On the right side of a laser cutter's bed, seen from the front, a lift-off panel closes a service opening in a 2 mm steel skin; one person removes it to rake out scrap, and 120 are needed a year. Measured forward from the edge of the panel behind it and up from the floor, the opening runs from 81 to 1,366 mm and from 230 to 568 mm, with 41 mm wide notches for hooks in its lower edge at 166 and 1,271 mm. Two flush latches, 100 x 24 mm and 17 mm deep, end level with the skin's inner face, directly above the notches and centred 25 mm below the opening's upper edge; a cable tray overhead is 618 mm up, and a fan grille begins 1,781 mm forward.

The latches set the depth: 17 mm less the 2 mm skin puts the panel's face 15 mm proud. I fold it from 1.5 mm DC01, which comes to about 9 kg, one person's lift.

It starts 2 mm from its neighbour and overlaps the opening all round. The top is at 595 mm, 23 mm under the tray. The lower edge runs at 197 mm, then steps down to 92 mm toward the front, where the panel ends in a slanted nose about 1,700 mm forward.

The straight main edges fold back 15 mm to stiffen the sheet. They meet the skin, all but the one at 92 mm, which passes 8 mm below the skin's lower edge at 100 mm. The nose has corners of 20 and 60 mm radius, which a straight fold cannot follow, so its edge stays plain for a separate bent rim to be welded on.

Two cut-outs of 100.4 x 24.4 mm take the latches at 543 mm height. Hooks are welded behind, below them, and the panel is then powder-coated.

The part in build123d (millimetres):

```python
"""Far front panel: the one on the right, seen from the front.

The sizes below count x forward from a zero 1714 behind the edge of the panel behind it. The last step mirrors the part,
so the finished solid has x running toward the rear from that zero, y up from the floor and z out from the skin's outer face.
"""

import math
from itertools import pairwise
from build123d import *

COVER = 1.5
BEND_RADIUS = 2
PROUD = 15
PANEL_Z = (197, 595)
PANEL_SEAM = 1715
PANEL_STEP, PANEL_DROP = (2555, 2585), 92
PANEL_NOSE = ((3430, PANEL_DROP, 20), (3108, PANEL_Z[1], 60))
OPENING_Z = (230, 568)
LATCH = (100, 24)
LATCH_DROP = 25
FRONT_LATCHES = (1880, 2985)
ADD, CUT = Mode.ADD, Mode.SUBTRACT
NEAR, FAR = SIDES = (-1, 1)
UP = (0, 0, 1)
DOWN = (0, 0, -1)
ACROSS = {"x": Plane.YZ, "y": Plane.XZ, "z": Plane.XY}


def outline(*corners):
    """A polygon; a third number rounds that corner."""
    points = [c[:2] for c in corners]
    area = sum(a[0] * b[1] - a[1] * b[0] for a, b in pairwise(points + points[:1]))
    with BuildSketch() as sketch:
        Polygon(*(points if area > 0 else points[::-1]), align=None)
        for corner in corners:
            if len(corner) == 3:
                fillet(sketch.vertices().sort_by_distance((*corner[:2], 0))[0], corner[2])
    return sketch.sketch


def rectangles(centres, wide, high, radius=0):
    with BuildSketch() as sketch:
        with Locations(*centres):
            RectangleRounded(wide, high, radius) if radius else Rectangle(wide, high)
    return sketch.sketch


def window(across, up, radius=0):
    return rectangles([(sum(across) / 2, sum(up) / 2)], abs(across[1] - across[0]), abs(up[1] - up[0]), radius)


def air_bend(t):
    """The outside radius that the brake gives a sheet."""
    return t + max(t, BEND_RADIUS)


def faces_of_sheet(path, t):
    """Both faces of a folded sheet that lies to the left of a path. A third number gives a bend a wider outside radius."""
    points = [Vector(*p[:2]) for p in path]
    ways = [(b - a).normalized() for a, b in pairwise(points)]
    right, left = [], []
    for k, point in enumerate(points):
        before, after = ways[max(k - 1, 0)], ways[min(k, len(ways) - 1)]
        other = point + Vector(-before.Y - after.Y, before.X + after.X) * (t / (1 + before.dot(after)))
        outside, turn = path[k][2] if len(path[k]) == 3 else air_bend(t), before.cross(after).Z
        radii = ((), ()) if abs(turn) < 1e-9 else ((outside,), (outside - t,))[::1 if turn > 0 else -1]
        right.append((point.X, point.Y, *radii[0]))
        left.append((other.X, other.Y, *radii[1]))
    return right, left


def folded(path, t):
    right, left = faces_of_sheet(path, t)
    return outline(*right, *left[::-1])


def prism(axis, sketch, span, mode=ADD):
    """Extrudes a sketch, drawn on the other two axes, over a span of this one."""
    low, high = sorted(span)
    plane = ACROSS[axis].offset(-high if axis == "y" else low)
    extrude(plane * sketch, amount=high - low, dir=plane.z_dir, mode=mode)


def flange(start, end, up, height, t, trim=(0, 0), angle=90):
    """Folds an edge of a sheet toward up. The edge runs on the outer face, with the sheet on its left as seen from up."""
    start, way = Vector(start), Vector(end) - Vector(start)
    plane = Plane(start, x_dir=Vector(up).cross(way), z_dir=way)
    setback, tip = air_bend(t) * math.tan(math.radians(angle / 2)), Vector(-height, 0).rotate(Axis.Z, -angle)
    extrude(plane * window((0, setback), (0, t)), amount=way.length, mode=CUT)
    extrude(plane.offset(trim[0]) * folded([(tip.X, tip.Y), (0, 0), (setback + 0.2, 0)], t), amount=way.length - sum(trim))


def pan(corners, face, depth, t, plain=()):
    """A sheet with its outer face at z = face and its edges folded by depth, all but the plain ones. Corners run anticlockwise."""
    prism("z", outline(*corners), (face, face + math.copysign(t, depth)))
    for k, edge in enumerate(pairwise([*corners, corners[0]])):
        if k not in plain:
            start, end = [(*c[:2], face) for c in edge][::1 if depth > 0 else -1]
            flange(start, end, UP if depth > 0 else DOWN, abs(depth), t, (air_bend(t) + 0.5,) * 2)


def handed(side, plane=Plane.XZ):
    """Mirrors the piece if side is NEAR. This panel is drawn for the near side and passes -side, so the far one is mirrored."""
    if side == NEAR:
        mirror(about=plane, mode=Mode.REPLACE)


NOSE_RIM = [(PANEL_NOSE[0][0] - 70, PANEL_DROP), *PANEL_NOSE, (PANEL_NOSE[1][0] - 70, PANEL_Z[1])]
side = FAR

rear = PANEL_SEAM + 1
with BuildPart() as part:
    pan([*NOSE_RIM, (rear, PANEL_Z[1]), (rear, PANEL_Z[0]), (PANEL_STEP[0] - 20, PANEL_Z[0]), (PANEL_STEP[0], PANEL_Z[0]), (PANEL_STEP[1], PANEL_DROP)],
        PROUD, -PROUD, COVER, plain=(0, 1, 2, 6))
    prism("z", rectangles([(x, OPENING_Z[1] - LATCH_DROP) for x in FRONT_LATCHES], LATCH[0] + 0.4, LATCH[1] + 0.4, 2), (0, PROUD), CUT)
    handed(-side, Plane.YZ)

result = part.part
```
